- Carries two parallel 8 mm shafts, 45 mm apart, through a wall in a robot's wrist. On one side run gears in fluid grease, on the other dry belts.
- Datum: the wall's seat, z toward the belts, mm.
- Wall: a 37 bore on each shaft's line, with an O-ring at its mouth; a recess 47 wide round both; M4 threads midway between the shafts, 17 to each side.
- Gear side: hubs, each with a 1 mm shim, end at z = −14.
- Belt side: pulleys, each with a 1 mm shim, begin at z = 13.5. The belts run at z = 18 and 26.5 and pull 50 N each.
- Each shaft needs two bearings and a lip seal, 8 × 12 × 3, against the grease.
- Speed: about 6,100 rpm.
- Yearly number: 400.

One block for both shafts fixes their 45 mm distance. I mill it from 6061-T6, as its shape is simple and the loads are small.

Gears and pulleys leave 27.5 mm between z = −14 and 13.5, and the block uses all of it to set the bearings far apart. Each shaft gets two 8 × 16 × 5 bearings, one in each end, with their middles 22.5 mm apart. The farther belt then loads its outer bearing with 50 × (22.5 + 15.5) / 22.5 = 84 N. A reamed 12 mm bore between the seats takes the lip seal.

Below the seat only two round spigots remain, 36.96 mm across. They centre the block in the wall's bores and close on the O-rings. Above it the outline is a slot shape, 91 × 46 mm, which fits the recess with 0.5 mm all round. The two M4 heads are sunk 9.5 mm, clear of the belts.

CAD program (FreeCAD, mm):

```python
"""Bearing block."""

import FreeCAD as App
import Part
from FreeCAD import Vector

Z = Vector(0, 0, 1)

CLEARANCE = {3: 3.4, 4: 4.5, 5: 5.5, 6: 6.6, 8: 9, 10: 11, 16: 17.5}
COUNTERBORE = {3: 6.5, 4: 8, 5: 10, 6: 11, 8: 15}
BEARINGS = {"MR128": (8, 12, 3.5), "688": (8, 16, 5), "6702": (15, 21, 4), "6802": (15, 24, 5), "6806": (30, 42, 7), "6808": (40, 52, 7), "6902": (15, 28, 7)}
HOUSING = {number: (outside - 0.012, width) for number, (_, outside, width) in BEARINGS.items()}  # bore and depth of an N7 seat
PILOT_PLAY = 0.04  # off the spigot's diameter
WRIST_SEALS = {"Shaft seal 8": (8, 12, 3), "Hollow shaft seal": (15, 21, 3), "Middle tube seal": (15, 26, 7), "Head seal": (40, 52, 5)}
GEAR_END = 26
A5_APEX, A6_APEX = -132.5, -87.5  # the cross shafts, from the wrist centre
CHEEK_BELTS_Y = -55.5  # where the cross shafts' pulleys begin
SHIM = 1
CHEEK_FLOOR = -41
GEAR_BORE = 37
BLOCK_AXES, BLOCK_MIDDLE, BLOCK_WIDTH = [(A5_APEX, 0), (A6_APEX, 0)], (A5_APEX + A6_APEX) / 2, 46
BLOCK_TOP, BLOCK_BOTTOM = CHEEK_FLOOR - CHEEK_BELTS_Y - SHIM, GEAR_END + SHIM + CHEEK_FLOOR  # from the wall's seat


def bore(mouth, out, d, depth, lead):
    """A bearing seat with a lead-in chamfer. out points out of the metal."""
    r = d / 2
    chamfer = Part.makeCone(r + lead, r, lead, mouth, -out)
    seat = Part.makeCylinder(r, depth - lead, mouth - out * lead, -out)
    return chamfer.fuse(seat)


bottom = BLOCK_BOTTOM
top = BLOCK_TOP
r = BLOCK_WIDTH / 2

outline = Part.Wire([
    Part.LineSegment(Vector(A5_APEX, -r, 0), Vector(A6_APEX, -r, 0)).toShape(),
    Part.Arc(Vector(A6_APEX, -r, 0), Vector(A6_APEX + r, 0, 0), Vector(A6_APEX, r, 0)).toShape(),
    Part.LineSegment(Vector(A6_APEX, r, 0), Vector(A5_APEX, r, 0)).toShape(),
    Part.Arc(Vector(A5_APEX, r, 0), Vector(A5_APEX - r, 0, 0), Vector(A5_APEX, -r, 0)).toShape(),
])
block = Part.Face(outline).extrude(Z * top)

# The spigots reach from the wall's seat into the gear bores
spigots = [Part.makeCylinder((GEAR_BORE - PILOT_PLAY) / 2, -bottom, Vector(x, y, bottom)) for x, y in BLOCK_AXES]
block = block.multiFuse(spigots).removeSplitter()

cuts = []
for x, y in BLOCK_AXES:
    cuts.append(Part.makeCylinder(WRIST_SEALS["Shaft seal 8"][1] / 2, top - bottom + 2, Vector(x, y, bottom - 1)))
    cuts.append(bore(Vector(x, y, top), Z, *HOUSING["688"], 0.3))
    cuts.append(bore(Vector(x, y, bottom), -Z, *HOUSING["688"], 0.3))

# Clearance holes and counterbores of the M4 screws
grip = 4
for y in (17, -17):
    cuts.append(Part.makeCylinder(COUNTERBORE[4] / 2, top - grip + 1, Vector(BLOCK_MIDDLE, y, grip)))
    cuts.append(Part.makeCylinder(CLEARANCE[4] / 2, grip + 2, Vector(BLOCK_MIDDLE, y, -1)))

for cut in cuts:
    block = block.cut(cut)

result = block.removeSplitter()
Part.show(result)
```
